If a drive chain breaks, a carriage could run off the front end of its guide rail. Design a stop for it.

The rail is mounted on the outer face of a steel bar, 18 mm thick and 28 high. Take that face, the bar's underside and the rail's front end as zero. The carriage's guide block fills the space from 4 to 16 mm off the face and from 2 below to 30 above the underside. In normal work it comes no nearer than 16.6 mm to the rail's end.

A fork wall slides past 15 mm off the face. On the bar's other side a second rail covers the lower 15 mm, and the stop has to come off with a hex key from that side.

With a chain gone, the drive may drag the carriage by the stop with 3.8 kN. 600 a year.

Room outward is 15 mm, so a 12 mm S355 plate clears the passing wall by 3 mm and overlaps the guide block by 8. It is laser-cut, 36 x 29 mm, nearly the full height of the block, and zinc plated.

It sits 2 mm in front of the rail. The block then has 18.6 mm of free travel beyond its normal end, so the stop is never touched in service.

Two M5 screws come through the bar from the far side into threads in the plate. They sit 21.5 mm above the bar's underside, because the second rail covers the lower part. At 3.8 kN each takes 3800 / 2 = 1900 N directly. The block pushes at the plate's mid-height, 7 mm below the screws, which adds 3800 x 7 / 18 = 1478 N at right angles. Together that is 2407 N on 14.2 mm², or 170 MPa in shear. The push also lies 8 mm off the bar's face and tips the plate about its front edge, which pulls the rear screw with 3800 x 8 x 27 / (27² + 9²) = 1013 N, or 71 MPa. Combined, √(71² + 3 x 170²) = 303 MPa, which strength class 8.8 carries, as it yields at 640.

CAD program (FreeCAD, mm):

```python
"""Rail stop."""

import FreeCAD as App
import Part
from FreeCAD import Vector

THICK_PLATE = 12
BAR_H = 28
RAIL_Z = 65
BAR_TOP = RAIL_Z + BAR_H / 2
RAIL_STOP_YS, RAIL_STOP_Z = (-324, -306), 72.5


def make_rail_stop():
    """Keeps the carriage on its rail if the chain should part.

    x = 0 is the middle of the plate, 6 off the bar's face. The bar's underside is at z = 51, the rail's front end at y = -295, and the front is toward -y.
    """
    y0, y1 = RAIL_STOP_YS[0] - 9, RAIL_STOP_YS[1] + 9
    z0, z1 = BAR_TOP - BAR_H, BAR_TOP + 1
    plate = Part.makeBox(THICK_PLATE, y1 - y0, z1 - z0, Vector(-THICK_PLATE / 2, y0, z0))
    corners = [e for e in plate.Edges if e.BoundBox.XLength > THICK_PLATE / 2]
    plate = plate.makeFillet(2, corners)
    holes = [
        Part.makeCylinder(5 / 2, THICK_PLATE + 2, Vector(-THICK_PLATE / 2 - 1, y, RAIL_STOP_Z), Vector(1, 0, 0))
        for y in RAIL_STOP_YS
    ]
    return plate.cut(holes)


result = make_rail_stop()
Part.show(result)
```
